A felt prefilter lies in a window in a cabinet's top cover and is lifted out for washing. A fan and mains wiring lie underneath, so something must carry the felt and stay behind as a guard.

Datum: centre of the window; z = 0 at the cover's underside.

- Felt: 430 x 260 x 10 mm, dropped in from above. A grille then closes the window at z = 1.2 and should press on it lightly.
- Window: 432 x 262 mm.
- M4 studs, 12 mm long, hang from the cover at x = ±165, y = ±142.4.
- Other nuts under the cover begin at x = ±225.
- Stay within 20 mm below the cover, so that air can reach the fan.
- Air: 390 m3/h downward.
- A test finger of 12 mm must not pass while the felt is out.
- 1,000 a year.

The guard has to stay when the felt comes out, so the tray hangs under the cover on its own four studs and has no link to the grille.

It is 1.2 mm DC01 steel, laser cut, bent and powder coated. The floor lies 8 mm below the cover. With the grille at 1.2 mm above, the 10 mm felt has 9.2 mm and is held lightly. Inside, the tray measures 432 x 262 mm, 1 mm larger than the felt on each side. Flanges of 20 mm along the two long sides take the studs; the short sides just turn up, clear of the nuts beyond.

The floor has 93 slots of 76 x 10 mm. A 12 mm finger cannot enter, and together they open 0.069 m2, so the air passes at 0.108 / 0.069 = 1.6 m/s. Webs of 3 mm between the slots are enough for the felt and a few newtons of suction.

A hand can touch the tray over the mains wiring while the felt is out, and its powder coat insulates it from the cover, which has an earth lead of its own. So one stud has a toothed lock washer for M4 between the flange and the nut. It bites through the powder to the tray's steel, and the nut and the stud's bare thread lead on to the cover. The washer is 0.5 mm thick, which the 12 mm stud has to spare.

The model, in CadQuery:

```python
"""Prefilter tray."""

import cadquery as cq

T = 1.21  # 18 gauge sheet, bent at a radius of one thickness
BEND = 2 * T
LAP = 20
PAD_W = 430
PAD_D = 260
PAD_SET = 8
SLOT_L, SLOT_W, SLOT_PITCH, SLOT_COUNT = 76, 10, (13, 82), (31, 3)  # the tray's floor, too narrow for a finger

x, y, z = PAD_W / 2 + BEND, PAD_D / 2 + BEND, -PAD_SET - T

# Floor with front and rear walls and their flanges
hat = [
    (y + LAP, 0), (y - T, 0), (y - T, -PAD_SET), (T - y, -PAD_SET), (T - y, 0), (-y - LAP, 0),
    (-y - LAP, -T), (-y, -T), (-y, z), (y, z), (y, -T), (y + LAP, -T),
]
inside_bends = cq.selectors.BoxSelector((-PAD_W, -y - 1, -PAD_SET - T / 2), (PAD_W, y + 1, -T / 2))
all_bends = cq.selectors.BoxSelector((-PAD_W, -y - 1, z - 1), (PAD_W, y + 1, 1))
tray = (
    cq.Workplane("YZ", origin=(-PAD_W / 2, 0, 0))
    .polyline(hat).close()
    .extrude(PAD_W)
    .edges("|X").edges(inside_bends).fillet(T)
    .edges("|X").edges("<Z or >Z").edges(all_bends).fillet(BEND)
)

# Floor with side walls
channel = [
    (-x, -1), (-x, z), (x, z), (x, -1),
    (x - T, -1), (x - T, -PAD_SET), (T - x, -PAD_SET), (T - x, -1),
]
sides = (
    cq.Workplane("XZ", origin=(0, PAD_D / 2, 0))
    .polyline(channel).close()
    .extrude(PAD_D)
    .edges("|Y").edges(">>Z[1]").fillet(T)
    .edges("|Y").edges("<Z").fillet(BEND)
)

slots = cq.Workplane("XY").rarray(*SLOT_PITCH, *SLOT_COUNT).slot2D(SLOT_L, SLOT_W, 90).extrude(z)
# A toothed lock washer under one stud's nut earths the tray
stud_holes = (
    cq.Workplane("XY")
    .rarray(PAD_W - 100, PAD_D + LAP + 2 * BEND, 2, 2)
    .circle(4.5 / 2)
    .extrude(-PAD_SET)
)

result = tray.union(sides).cut(slots).cut(stud_holes)
```
